This piece grips an upturned paper cup, without piercing it, and carries a toy butterfly's wings and feelers. The 50 g toy also stands on it.

Datum: centre of the mouth, in the rim's plane. The cup is 70 mm over its rolled rim and 104 mm high; its 0.4 mm wall tapers from 68.4 to 51.6 mm, and its base is recessed 7 mm.

All rods have 5.6 mm shafts and 8.4 mm balls. On each side, ball centres lie:
- upper wing: 31.1 mm out, 90.6 up, shaft rising 19°
- lower wing: 36.2 out, 27.9 up, shaft falling 15°
- feeler: 17.7 out, 101.3 up, shaft upright

The wing balls touch the cup's wall. Wings swing and must stay put; children push every ball in by hand. A round belt wedges down over this piece, 64 mm inside at 82.5 up and 68 mm at 66 up. We need 30,000 a year.

Thin card wants a light, even pull, so this is an endless strap of 60 Shore A TPE, injection moulded to the cup's outline. Its thin corners bend, so the length round its inside sets the pull, not the height alone. If it were only 0.8 mm lower than the cup, it would measure 332.9 mm round, and the way round the cup and the collars is only 329.7 mm: the sides would hardly stretch and the grip would be slack. So the inside is moulded 100.4 mm high, 3.6 mm short, and 327.1 mm round. It stretches by 0.8%, and with a section of 18.4 x 1.5 mm and about 3.5 MPa it pulls 1.5 N, three times the toy's weight. More than half of the 3.6 mm is taken out below the lower wing pads, so that the stretched strap brings all four wing pads to their heights on the cup.

The feelers' balls hang in the recessed base, so plain 5 mm holes in 3.2 mm pads do. At the sides the strap stands 2.2 mm off the wall, too close for a ball behind it. There the holes widen to 8.0 mm seats that squeeze the ball. Each wing pad swells by 1.8 mm in its middle, so that it covers the ball nearly to its neck, and a conical collar behind it bears on the cup.

Two more pads under the mouth, 54 mm apart, are the feet. The mould parts at mid-width, and the strap is drafted both ways from there.

CAD program (CadQuery, mm):

```python
"""Large ring, as moulded. Endless, in the plane XZ, standing on its two spare pads at z = 0. On the cup it stretches, and the rim's plane, the brief's datum, lies on the lower run's inside, at z = 3.2."""

import math
import cadquery as cq

BALL_D = 8.4
HOLE_D = 5.0  # in the four plain pads the rubber lets a ball through and closes on its shaft; the wings' seats open toward the cup with the same size
HOLE_LEAD = 0.3  # the lead-in at each plain hole's outer mouth
STICK_L = 68.5  # between ball centres
STICK_BOW_R = 290.0
CUP_MOUTH_D = 68.4
CUP_BASE_D = 51.6
CUP_H = 104.0
RING_T = 1.5
RING_EDGE = 0.4  # the radius of all edges
PAD_BASE = 12.0
PAD_TOP = 5.0
PAD_R = 4.0
DRAFT = 0.5
BAND_W = 18.4
BAND_PAD_H = 1.7
BAND_GAP = 2.2  # its straight sides stand so far off the cup's wall
BAND_SHOULDER_R = 3.5  # inside
BAND_FOOT_R = 0.5
BAND_TOE = 0.3  # the lower run stands out so far beyond each side
RIM_SQUEEZE = 2.4  # before it stretches, the lower run lies so far within the cup's rim
BASE_SQUEEZE = 1.2  # and the upper run within its base; the inside is then 327.1 round, and the way round the cup and the collars 329.7
ANTENNA_HOLE_X = 17.7
SPARE_HOLE_X = 27.0  # the figure stands on these two pads, under the cup's mouth
UPPER_ROOT_Z = 91.2  # the wings' root balls, which lie on the cup's wall; the stretch brings them to 90.6 and 27.9 above its rim
LOWER_ROOT_Z = 29.0
ROOT_PAD_CROWN = 1.8
ROOT_PAD_TOP = 7.0
ROOT_SEAT_D = BALL_D - 0.4  # their holes widen to a seat, which grips the ball
ROOT_MOUTH = 55.0  # degrees about the shaft: the seat's mouth leads the ball in, and leaves the shaft room to swing
COLLAR_D = 10.0  # the seat's wall, on the band's inside
COLLAR_TIP_D = 7.0
COLLAR_H = BAND_GAP + 0.2  # it bears on the cup's wall
UPPER_RISE = 12.0
LOWER_FALL = 8.5
LEFT, RIGHT = -1, 1
ORIGIN, Y_AXIS = cq.Vector(0, 0, 0), cq.Vector(0, 1, 0)
BAND_PAD_T = RING_T + BAND_PAD_H
CUP_Z = BAND_PAD_T - RIM_SQUEEZE  # the rim's plane from which the unstretched sides are drawn
CUP_SLOPE = math.degrees(math.atan((CUP_MOUTH_D - CUP_BASE_D) / 2 / CUP_H))
BAND_TOP_Z = CUP_Z + CUP_H - BASE_SQUEEZE  # inside of the upper run
STICK_END_ANGLE = math.degrees(math.asin(STICK_L / 2 / STICK_BOW_R))


def heading(degrees):
    """The direction in the plane of the wings that rises so far from +x."""
    return cq.Vector(math.cos(math.radians(degrees)), 0, math.sin(math.radians(degrees)))


def mirrored(point, side):
    return cq.Vector(side * point.x, point.y, point.z)


def off_cup(z, gap):
    """The point at height z that stands so far off the cup's wall, on the right."""
    return cq.Vector(CUP_MOUTH_D / 2 - (z - CUP_Z) * math.tan(math.radians(CUP_SLOPE)) + gap / math.cos(math.radians(CUP_SLOPE)), 0, z)


UPPER_ROOT, LOWER_ROOT = (off_cup(z, BALL_D / 2) for z in (UPPER_ROOT_Z, LOWER_ROOT_Z))
UPPER_SHAFT, LOWER_SHAFT = heading(UPPER_RISE + STICK_END_ANGLE), heading(-LOWER_FALL - STICK_END_ANGLE)


def hole_pin(length=RING_T):
    """What forms one hole and its lead-in. The pad's outer face is at z = 0, and the pin runs on outward for length."""
    tip = -BAND_PAD_T - 1
    return (
        cq.Workplane("XZ")
        .polyline([(0, tip), (HOLE_D / 2, tip), (HOLE_D / 2, -HOLE_LEAD), (HOLE_D / 2 + 3 * HOLE_LEAD, 2 * HOLE_LEAD), (HOLE_D / 2 + 3 * HOLE_LEAD, length), (0, length)])
        .close()
        .revolve(360, (0, 0, 0), (0, 1, 0))
    )


def seat_pin(shaft):
    """What forms a wing root's hole along x, the seat in it and its mouth round that shaft, about the ball's centre."""
    depth = BALL_D / 2
    along = cq.Plane(ORIGIN, Y_AXIS, shaft)
    mouth = cq.Solid.makeCone(0, depth * math.tan(math.radians(ROOT_MOUTH)), depth).moved(cq.Location(along))
    return (
        cq.Workplane("ZY")
        .circle(HOLE_D / 2)
        .extrude(BALL_D / 2 + 1)
        .union(cq.Workplane(along).sphere(ROOT_SEAT_D / 2))
        .union(cq.Workplane(obj=mouth))
    )


def pad_outline(root, height, top=PAD_TOP):
    """The four corners of a pad, with x pointing out of the strap."""
    return [(root, -PAD_BASE / 2), (height, -top / 2), (height, top / 2), (root, PAD_BASE / 2)]


def pad_pair(x, z, way):
    """The corners of the two pads at x and -x on a run whose outside is at z, anticlockwise round the ring; way is 1 for up, -1 for down."""
    return [(side * x - way * across, z + way * out) for side in (way, -way) for out, across in pad_outline(0, BAND_PAD_H)]


def sides(gap, low, high):
    """The four corners between the band's straight sides, anticlockwise from the lower right."""
    return [(side * off_cup(z, gap).x, z) for side, z in ((RIGHT, low), (RIGHT, high), (LEFT, high), (LEFT, low))]


def rounded(sketch, corners, radius):
    """The sketch with these corners rounded."""
    for x, y in corners:
        sketch = sketch.reset().vertices(cq.selectors.NearestToPointSelector((x, y, 0))).fillet(radius)
    return sketch.reset()


def drafted(sketch, angle):
    """The sketch, seen from the front, drafted both ways from the band's middle to just beyond its width."""
    return cq.Workplane("XZ").placeSketch(sketch).extrude(BAND_W / 2 + 1, taper=angle).mirror("XZ", union=True)


def band_strap():
    """The large ring's strap with its four plain pads."""
    middle = BAND_PAD_H + RING_T / 2  # of the lower run

    opening = (
        cq.Sketch()
        .polygon([*sides(BAND_GAP, BAND_PAD_T, BAND_TOP_Z), sides(BAND_GAP, BAND_PAD_T, BAND_TOP_Z)[0]])
        .vertices(">Y")
        .fillet(BAND_SHOULDER_R)
        .reset()
        .vertices("<Y")
        .fillet(BAND_FOOT_R)
        .reset()
    )

    # the sides and the upper run
    corners = sides(BAND_GAP + RING_T, middle, BAND_TOP_Z + RING_T)
    pads = pad_pair(ANTENNA_HOLE_X, BAND_TOP_Z + RING_T, 1)
    body = cq.Sketch().polygon([*corners[:2], *pads, *corners[2:], corners[0]])
    body = rounded(body, corners[1:3], BAND_SHOULDER_R + RING_T)
    body = rounded(body, pads, PAD_R)

    # the lower run, with round ends
    end = off_cup(BAND_PAD_T, BAND_GAP + RING_T).x + BAND_TOE - RING_T / 2
    pads = pad_pair(SPARE_HOLE_X, BAND_PAD_H, -1)
    outline = (
        cq.Workplane("XY")
        .polyline([(-end, BAND_PAD_H), *pads, (end, BAND_PAD_H)])
        .threePointArc((end + RING_T / 2, middle), (end, BAND_PAD_T))
        .lineTo(-end, BAND_PAD_T)
        .threePointArc((-end - RING_T / 2, middle), (-end, BAND_PAD_H))
        .close()
        .val()
    )
    foot = rounded(cq.Sketch().face(outline), pads, PAD_R)

    return (
        drafted(body, DRAFT)
        .union(drafted(foot, DRAFT))
        .intersect(cq.Workplane("XY").box(2 * CUP_H, BAND_W, 4 * CUP_H))
        .cut(drafted(opening, -DRAFT))
    )


def root_pad():
    """A wing root's pad and the collar behind it, about the ball's centre; x points out of the band, and z across it."""
    inside = BAND_GAP - BALL_D / 2
    sunk = RING_T / 2  # the pad's foot lies within the strap
    sections = []
    for z, crown, top in ((-BAND_W / 2, 0, PAD_TOP), (0, ROOT_PAD_CROWN, ROOT_PAD_TOP), (BAND_W / 2, 0, PAD_TOP)):
        points = [(-sunk, -PAD_BASE / 2 - sunk), *pad_outline(0, BAND_PAD_H + crown, top)[1:3], (-sunk, PAD_BASE / 2 + sunk)]
        points = [(inside + RING_T + x, y) for x, y in points]
        section = cq.Sketch().polygon([*points, points[0]]).vertices(">X").fillet(PAD_R).reset()
        sections.append(section.moved(cq.Location(cq.Vector(0, 0, z))))
    collar = cq.Solid.makeCone(COLLAR_D / 2, COLLAR_TIP_D / 2, COLLAR_H + RING_EDGE, cq.Vector(inside + RING_EDGE, 0, 0), cq.Vector(-1, 0, 0))
    return cq.Workplane("XY").placeSketch(*sections).loft().union(cq.Workplane(obj=collar))


def band_holes():
    """Planes on the large ring's four plain pads, whose z points out along the holes."""
    rows = [(ANTENNA_HOLE_X, BAND_TOP_Z + BAND_PAD_T, 1), (SPARE_HOLE_X, 0, -1)]
    return [cq.Plane((side * x, 0, z), Y_AXIS, (0, 0, way)) for x, z, way in rows for side in (LEFT, RIGHT)]


def band_seats():
    """The pins that form the large ring's four seats, in their places."""
    return [
        seat_pin(shaft).translate(ball).rotate((0, 0, 0), (0, 0, 1), 0 if side == RIGHT else 180)
        for ball, shaft in ((LOWER_ROOT, LOWER_SHAFT), (UPPER_ROOT, UPPER_SHAFT))
        for side in (LEFT, RIGHT)
    ]


def band_blank():
    """The large ring before its holes, drafted both ways from its middle."""
    band, pad = band_strap(), root_pad().val()
    for ball in (LOWER_ROOT, UPPER_ROOT):
        for side in (LEFT, RIGHT):
            place = cq.Plane(mirrored(ball, side), mirrored(heading(CUP_SLOPE), side), Y_AXIS)
            band = band.union(cq.Workplane(obj=pad.moved(cq.Location(place))))
    return band.faces("|Y").edges().fillet(RING_EDGE)


ring, pin = band_blank(), hole_pin().val()
for hole in band_holes():
    ring = ring.cut(cq.Workplane(obj=pin.moved(cq.Location(hole))))
for seat in band_seats():
    ring = ring.cut(seat)

result = ring
```
